Two loose hinge pins carry the 30 g lid of a bench centrifuge, and this part keeps them in saddles that open downward under the roof; 3,000 are needed a year. From the rotor axis and the bench, the pins are 3 mm in diameter, lie along y at x 22.5, z 166, from y ±10 to ±26, and press down with less than 5 N each, while the lid's arms swing round them from y ±20.4 outward. Two bosses for 2.9 mm tapping screws end at (29, ±10), z 160.5, and spinning plates sweep everything beyond 45.5 mm from the axis up to z 160.3.

The pins need support from below and a stop at their inner ends, and one small ABS moulding gives both. A 2 mm plate screws flat against the two bosses. On it stands a narrow rib, 1.8 mm wide, that ends 0.2 mm under the pins, so they are trapped but not clamped.

Between the pins the same rib rises to z 167. That stretch is about 19.4 mm long in the 20 mm between the pin ends, so neither pin can creep inward and let go of its arm.

The plate is 38 mm wide, which leaves 1.4 mm to each lid arm. Its rounded rear corners lie 37.7 mm from the axis, 7.8 mm inside the sweep of the plates. Everything draws in one direction, so the mould has no slides.

The part in OpenSCAD (millimetres):

```openscad
// Hinge keeper.

$fn = 96;

SIDES = [1, -1];
DECK_Z = 166;
HINGE_X = 22.5;
PIN_D = 3;
PIN_Y = 10;
KEEPER_Z = 160.5;
KEEPER_T = 2;
KEEPER_SCREWS = [for (s = SIDES) [29, s * 10]];

KEEPER_SIZE = [12.5, 38];
KEEPER_R = 1;
SCREW_R = 1.6;
RIB_T = 1.8;
RIB_L = 36;
DRAFT = 1;
eps = 0.01;

module plate() {
    translate([0, 0, KEEPER_Z - KEEPER_T])
        linear_extrude(KEEPER_T)
            difference() {
                translate([HINGE_X - 2 + KEEPER_R, -KEEPER_SIZE.y / 2 + KEEPER_R])
                    offset(r = KEEPER_R)
                        square(KEEPER_SIZE - 2 * [KEEPER_R, KEEPER_R]);
                for (p = KEEPER_SCREWS)
                    translate(p) circle(SCREW_R);
            }
}

// drafted outline, width w at y = 0, its foot sunk by eps
module drafted(w, h) {
    foot = w / 2 + eps * tan(DRAFT);
    head = w / 2 - h * tan(DRAFT);
    polygon([[-foot, -eps], [foot, -eps], [head, h], [-head, h]]);
}

// a rib under the pins, higher between them
module rib() {
    low = DECK_Z - PIN_D / 2 - 0.2 - KEEPER_Z;
    high = DECK_Z + 1 - KEEPER_Z;

    translate([HINGE_X, 0, KEEPER_Z])
        intersection() {
            rotate([90, 0, 90])
                linear_extrude(RIB_T + 1, center = true)
                    union() {
                        drafted(RIB_L, low);
                        drafted(2 * PIN_Y - 0.4, high);
                    }
            rotate([90, 0, 0])
                linear_extrude(RIB_L + 1, center = true)
                    drafted(RIB_T, high);
        }
}

union() {
    plate();
    rib();
}
```
